This piece closes the top of a sprung wheel slide in an indoor robot. The wheel's carrier runs on two upright rods, and a coil spring between them pushes it down.

- Rods: 12 mm diameter, 96 mm apart, with flat ends at one height and M6 threads in them. The piece must tie these ends together.
- Spring: midway between the rods. Its plastic seat has a 25 mm flange that bears from below, and a spigot 10 mm in diameter and 4 mm long to locate it.
- Spring force: 96 N at rest, 162 N at full bump.
- Rubber stops, 20 mm across, sit round the rods and strike the underside with up to 200 N in all.
- Free height above the rod ends: 13 mm, screw heads included.
- Dry interior; 2,000 needed a year.

A flat bar is enough, so this is a laser-cut strip of 5 mm mild steel, tumbled and zinc plated, with no bend. It is 25 mm wide to back the whole spring flange, and 121 mm long with round ends centred on the rods, which also covers the rubber stops.

The weakest section is the middle, where the spigot's 10.4 mm hole leaves 14.6 mm of width. At full bump the moment is 162 x 96 / 4 = 3,890 N mm, and the stress 3,890 / 61 = 64 MPa, well under the 235 MPa yield. The stops strike right beside the rod screws and add little bending.

The rod holes are 6.6 mm for M6, which lets the rods settle parallel before the screws are tightened. The 4 mm spigot ends inside the 5 mm plate, so only the screw heads use the room above.

CAD program (FreeCAD, mm):

```python
"""Rod bridge. Ties the tops of two rods, and bears the spring's seat."""

import FreeCAD as App
import Part
from FreeCAD import Vector

PLATE_T = 5
ROD_Y = 48
SEAT_FLANGE = (25, 3)
SEAT_SPIGOT = (10, 4)


def bore(points, way, d, depth):
    """Plain holes that start at points and run along way."""
    return [Part.makeCylinder(d / 2, depth, Vector(*p), Vector(*way)) for p in points]


def through(points, d):
    """Upright holes through everything."""
    return bore([(x, y, -100) for x, y in points], (0, 0, 1), d, 1500)


r = SEAT_FLANGE[0] / 2
outline = Part.Wire([
    Part.LineSegment(Vector(r, -ROD_Y, 0), Vector(r, ROD_Y, 0)).toShape(),
    Part.Arc(Vector(r, ROD_Y, 0), Vector(0, ROD_Y + r, 0), Vector(-r, ROD_Y, 0)).toShape(),
    Part.LineSegment(Vector(-r, ROD_Y, 0), Vector(-r, -ROD_Y, 0)).toShape(),
    Part.Arc(Vector(-r, -ROD_Y, 0), Vector(0, -ROD_Y - r, 0), Vector(r, -ROD_Y, 0)).toShape(),
])
bridge = Part.Face(outline).extrude(Vector(0, 0, PLATE_T))
bridge = bridge.cut(through([(0, -ROD_Y), (0, ROD_Y)], 6.6) + through([(0, 0)], SEAT_SPIGOT[0] + 0.4))

result = bridge
Part.show(result)
```
